This piece joins a toy robot's rigid leg to its torso, and one design serves both sides. Datum: hip centre on the thigh's side face; x fore and aft, y up, z into the torso.

Thigh: a 4.04 mm hole at (0, 8.5) and an equally wide upright slot at (0, -9.5), both 3.2 mm deep; screw pilots for 2.6 mm screws at (±8.3, 0); a central 9 mm lead hole, through which a 7.4 × 4.2 mm plug must pass.

Torso, split at x 0: a 27.3 mm round opening, and behind it a pocket from z 15.0 to 18.6 with ledges at y -7.1 and 15.1 at the split, each leaning in by 0.6° away from it. The opening interrupts the lower ledge. Before the back half goes on, a 2.6 mm screw along x at y -8.5, z 22.8 must hold the leg; its boss ends 1.05 mm from x 0.

A 30 N shove at the sole, 135 mm below, gives 4 N m about z. 100,000 a year.

The 4 N m decides the shape. A round cup alone would turn in its opening, so its inner end carries a 3 mm flange, 36 mm long and 22 mm high, whose long edges bear on the two ledges. That makes a couple of about 145 N over 28 mm. The lower edge bears only on its outer 6 mm at each end, at about 9 MPa.

The cup is moulded in ABS, 27 mm across and 18.3 mm deep, with 1.5 mm walls and a 2.4 mm floor. Two 4 mm dowels clock it on the thigh; their unequal offsets allow one way up only. They are 18 mm apart, so the couple and the shove itself put up to 240 N on the lower one, or 19 MPa in shear, before the screws' friction helps. This is the place to test.

A 9 mm hole passes the plug, which measures 8.5 mm across its corners. A 2 mm tab with an open fork reaches the torso's screw. All of it is symmetrical about x 0, so it fits either leg.

The model, in build123d:

```python
"""Hip. A cup that is dowelled and screwed to the thigh; its flange is trapped in the torso. z runs from the thigh into the torso."""

import math
from statistics import fmean
from build123d import *

FLOW = math.inf  # a rounding that takes all of both its edges


def both(half):
    """An outline from its +x half."""
    return [*half, *((-x, y, r) for x, y, r in reversed(half) if x)]


def oblong(x0, x1, y0, y1, r=0):
    return [(x0, y0, r), (x1, y0, r), (x1, y1, r), (x0, y1, r)]


def pair(x, y):
    return [(x, y), (-x, y)]


WALL = 1.5
DRAFT = 0.8
SLIGHT = 0.6
CLEAR = 2.9
LEG_X = 54.5
HIP_Y, HIP_D, HIP_END, HIP_FLANGE, HIP_FLOOR, HIP_SCREW = 140, 27, 26, 3, 2.4, 8.3
KEY_HALF = 18
KEY_LOW = -7
KEY_HIGH = 15
KEY_TAPER = KEY_HALF * math.tan(math.radians(SLIGHT))  # as the draft of the torso's ledges
HIP_KEY = both([(0, KEY_LOW, 0), (KEY_HALF, KEY_LOW + KEY_TAPER, 1), (KEY_HALF, KEY_HIGH - KEY_TAPER, 1), (0, KEY_HIGH, 0)])
HIP_DOWELS, DOWEL_D, DOWEL_LENGTH = (8.5, -9.5), 4, 3.2  # they clock the thigh within 0.3 degrees, one way up only
HIP_LOCK, HIP_TAB = (21.5, HIP_Y - 8.5), 1  # a screw through a forked tab of this half thickness keeps the leg in the front shell
THIGH_SIDE = 10.2


def inward(outline):
    """The inward normals of the edges before and after each corner."""
    normals = [Vector(a[1] - b[1], b[0] - a[0]).normalized() for a, b in zip(outline, outline[1:] + outline[:1])]
    return list(zip(normals[-1:] + normals[:-1], normals))


def inset(outline, by):
    """The outline drawn in by one distance, or by a pair of them at each corner."""
    out = []
    for k, ((x, y, r), (m, n)) in enumerate(zip(outline, inward(outline))):
        a, b = by[k] if isinstance(by, list) else (by, by)
        sine, cosine = m.cross(n).Z, m.dot(n)
        move = (m + n) * ((a + b) / 2 / (1 + cosine)) + (m - n) * ((a - b) / 2 / max(1 - cosine, 0.4))
        out.append((x + move.X, y + move.Y, r and max(r - min(a, b) * sine / (1 + cosine), min(r, 0.3))))
    return out


def spans(points, radii, lengths):
    """Straights (two points) and curves (three) along a polygon; it is closed if it has as many lengths as points. The last rounding may run into a point of radius None."""
    count, cuts, out = len(points), [], []
    for k, length in enumerate(lengths):
        p, q, r, s = points[k], points[(k + 1) % count], radii[k], radii[(k + 1) % count]
        r, s = (FLOW, 0) if s is None else (r, s)
        a, b = min(r / length, 0.45), min(s / length, 0.45)
        a, b = (0.5, 0.5) if r == s == FLOW else (1 - b, b) if r == FLOW else (a, 1 - a) if s == FLOW else (a, b)
        cuts.append((p + (q - p) * a, q + (p - q) * b, FLOW not in (r, s)))
    for k, (start, end, straight) in enumerate(cuts):
        out += [[cuts[k - 1][1], points[k], start]] * bool(radii[k]) + [[start, end]] * straight
    return out


def ring(z, outline):
    points = [Vector(x, y, z) for x, y, _ in outline]
    return spans(points, [r for *_, r in outline], [(q - p).length for p, q in zip(points, points[1:] + points[:1])])


def rim(curves):
    return Wire([Edge.make_bezier(*c) if len(c) > 2 else Edge.make_line(*c) for c in curves])


def slopes(a, b):
    """How far each edge leans in from station a to station b, at each corner, in radians."""
    return [[math.atan2(n.dot(Vector(q[0] - p[0], q[1] - p[1])), abs(b[0] - a[0])) for n in pair] for p, q, pair in zip(a[1], b[1], inward(a[1]))]


def hollowed(stations, wall):
    """The stations of the surface that lies one wall inside. It runs past the first station, which is the open side."""
    way, out = math.copysign(1, stations[-1][0] - stations[0][0]), []
    leans = [slopes(a, b) for a, b in zip(stations, stations[1:])]
    for k, (z, outline, r) in enumerate(stations):
        before, after = leans[max(k - 1, 0)], leans[min(k, len(leans) - 1)]
        mean = [[((a + b) / 2, (b - a) / 2) for a, b in zip(p, q)] for p, q in zip(before, after)]
        rise = -abs(wall) / 2 if k == 0 else -wall if k == len(leans) else -wall * fmean(math.sin(a) / math.cos(d) for p in mean for a, d in p)
        full = (0.6 if r == FLOW else 1)
        by = [tuple((wall / math.cos(d * full) + rise * math.sin(a)) / math.cos(a) for a, d in p) for p in mean]
        out.append((z + way * rise, inset(outline, by), r and max(r - wall * 0.6, min(r, 0.4))))
    return out


def patch(net):
    if len(net) == len(net[0]) == 2:
        (a, b), (d, c) = net
        if abs((b - a).cross(d - a).normalized().dot(c - a)) < 1e-8:
            return Face(Wire.make_polygon([a, b, c, d]))
    return Face.make_bezier_surface([list(row) for row in net])


def body(stations, wall=0, lean=0, about=0):
    """A solid lofted through stations, from its parting outward; with wall, the room inside. lean tilts its far face about y = about."""
    z0, z1 = stations[0][0], stations[-1][0]
    stations = hollowed(stations, wall) if wall else stations
    z, outline, edge = stations[-1]
    levels = [(z, outline) for z, outline, _ in stations] + [(z, inset(outline, edge))] * bool(edge)
    rings = [[[p + Vector(0, 0, lean * (p.Y - about) * (p.Z - z0) / (z1 - z0)) for p in curve] for curve in ring(*level)] for level in levels]
    steps = [fmean((q[0] - p[0]).length for p, q in zip(a, b)) for a, b in zip(rings, rings[1:])]
    radii = [0, *(r for *_, r in stations[1:])] + [None] * bool(edge)
    faces = [Face(rim(rings[0])), Face(rim(rings[-1]))]
    for curves in zip(*rings):
        faces += [patch(net) for net in zip(*(spans(column, radii, steps) for column in zip(*curves)))]
    return Solid(Shell(faces))


def slab(outline, tip, root, draft=DRAFT):
    """A drafted prism: the outline at z = tip, wider toward z = root."""
    return body([(root, inset(outline, -abs(root - tip) * math.tan(math.radians(draft))), 0), (tip, outline, 0)])


def post(at, d, tip, root, draft=DRAFT):
    """A round boss or hole at (x, y): d across at z = tip, wider toward z = root."""
    base, height = Plane((*at, tip), z_dir=(0, 0, root - tip)), abs(root - tip)
    return Solid.make_cone(d / 2, d / 2 + height * math.tan(math.radians(draft)), height, base) if draft else Solid.make_cylinder(d / 2, height, base)


def turned(profile, at=(0, 0)):
    """A solid of revolution about z from its (radius, z) corners."""
    return Solid.revolve(Face(Wire.make_polygon([(r, 0, z) for r, z in profile])), 360, Axis.Z).moved(Location((*at, 0)))


def hole(at, d, mouth, end):
    """A cored hole, d across at its mouth."""
    return post(at, d - 2 * abs(end - mouth) * math.tan(math.radians(SLIGHT)), end, mouth, SLIGHT)


ALONG_X = Plane.YZ
HIP_LENGTH = LEG_X - THIGH_SIDE - HIP_END

lock, r = (HIP_LOCK[1] - HIP_Y, HIP_LENGTH + HIP_END - HIP_LOCK[0]), DOWEL_D / 2
with BuildPart() as part:
    add(hole((0, 0), HIP_D, HIP_LENGTH, 0))
    add(slab(HIP_KEY, HIP_LENGTH - HIP_FLANGE, HIP_LENGTH))
    add(hole((0, 0), HIP_D - 2 * WALL, HIP_LENGTH, HIP_FLOOR), mode=Mode.SUBTRACT)
    add(slab(oblong(-HIP_TAB, HIP_TAB, lock[0] - 3.7, lock[0] + 3.5), lock[1] + 3, HIP_FLOOR - 0.5, SLIGHT))
    with BuildSketch(ALONG_X), Locations((lock[0], lock[1] + 2)):
        SlotCenterToCenter(4, CLEAR, rotation=90)
    extrude(amount=2 * HIP_TAB, both=True, mode=Mode.SUBTRACT)
    add([turned([(0, 0), (0, -DOWEL_LENGTH), (r - 0.5, -DOWEL_LENGTH), (r - 0.05, 0.45 - DOWEL_LENGTH), (r - 0.02, 0)], (0, y)) for y in HIP_DOWELS])
    with BuildSketch():
        Circle(4.5)  # the motor's lead and plug pass here
        with Locations(*pair(HIP_SCREW, 0)):
            Circle(CLEAR / 2)
    extrude(amount=HIP_FLOOR, mode=Mode.SUBTRACT)

result = part.part
```
